The cast base of a robot has a hatch in its floor, through which fitters reach screws and cables. Design the piece that shuts it.

- Datum: the robot's turning axis; X rearward; mm.
- Opening: x -180 to 312, y ±178, corners rounded to 24.
- Twelve M6 threads: five in each row at y ±189, from x -191 to 323 at equal pitch, and one at each end at y 0.
- A rubber gasket 2 mm thick lies between.
- It sits inside an opening in the stand's top, x -222 to 338, y ±210, corners rounded to 40, 23 mm deep. Screw heads may not project below that.
- Keeps out cement dust, yet condensed water must be able to leave.
- Carries no load but its own weight and the gasket's pressure.
- Removed from below by one person, a few times in the robot's life.
- 400 a year.

A flat sheet is enough, since nothing rests on it. I take 2 mm DC01, laser-cut and powder coated against the damp. The screws stand 128.5 mm apart along the sides and 189 mm at the ends, close enough to keep out dust that has no pressure behind it.

The outline is 532 x 396 mm and laps the opening by 20 mm all round, which gives the gasket a continuous band outside and inside the screws. It leaves 6 mm to the stand's opening at the rear, 22 mm at the front and 12 mm at the sides. At the two rear corners, where the opening is rounded to 40 mm, corners of 12 mm on the cover would leave only 0.8 mm, and the play in the screw holes can take 0.3 mm of that. This is too little for an opening cut in thick plate, so I round the cover's corners to 16 mm, which leaves 2.4 mm there and still 2.8 mm of sheet beside the corner holes. The gasket needs the same corners, and I ask its designer for 16 mm. Gasket, sheet and M6 heads together hang 10 mm down in a recess of 23 mm.

Holes of 6.6 mm let all twelve screws find their threads. Two drain holes of 4 mm sit near opposite corners, so water finds a way out when the floor leans to the front, the rear or one side. They are small, so little dust rises through them. The rounded corners also spare the hands that hold it overhead. The laser leaves sharp edges that could cut those hands, so the outline is broken by 0.4 mm on both faces before coating.

The model, in FreeCAD:

```python
"""Base cover."""

import FreeCAD as App
import Part
from FreeCAD import Vector

EDGE_BREAK = 0.4  # cut edges that a hand meets are chamfered
CLEARANCE = {3: 3.4, 4: 4.5, 5: 5.5, 6: 6.6, 8: 9, 10: 11, 12: 13.5, 16: 17.5, 20: 22}

# in the base's floor
HATCH_X = (-180, 312)
HATCH_HALF = 178
HATCH_LAP = 20
HATCH_SCREW_LAP = 11
HATCH_THICKNESS = 2
HATCH_DRAINS = [(-150, -150), (282, 150)]
HATCH_DRAIN = 4


def drilled(shape, places, d, depth):
    return shape.cut([Part.makeCylinder(d / 2, depth, Vector(x, y, 0)) for x, y in places])


HATCH_ENDS = HATCH_X[0] - HATCH_SCREW_LAP, HATCH_X[1] + HATCH_SCREW_LAP
HATCH_SCREWS = [(HATCH_ENDS[0] + i * (HATCH_ENDS[1] - HATCH_ENDS[0]) / 4, j * (HATCH_HALF + HATCH_SCREW_LAP)) for i in range(5) for j in (-1, 0, 1) if j or i in (0, 4)]


def flat_plate(lap, radius, thickness, screws):
    """A cover, with holes for M6."""
    plate = Part.makeBox(
        HATCH_X[1] - HATCH_X[0] + 2 * lap,
        2 * (HATCH_HALF + lap),
        thickness,
        Vector(HATCH_X[0] - lap, -HATCH_HALF - lap, 0),
    )
    corners = [e for e in plate.Edges if e.BoundBox.ZLength > thickness / 2]
    plate = plate.makeFillet(radius, corners)
    return drilled(plate, screws, CLEARANCE[6], thickness)


cover = flat_plate(HATCH_LAP, 16, HATCH_THICKNESS, HATCH_SCREWS)  # its corners clear the rounding of the stand's opening
cover = drilled(cover, HATCH_DRAINS, HATCH_DRAIN, HATCH_THICKNESS)  # for condensed water
rims = [edge for face in cover.Faces if face.BoundBox.ZLength < 0.01 for edge in face.OuterWire.Edges]
cover = cover.makeChamfer(EDGE_BREAK, rims)

result = cover
Part.show(result)
```
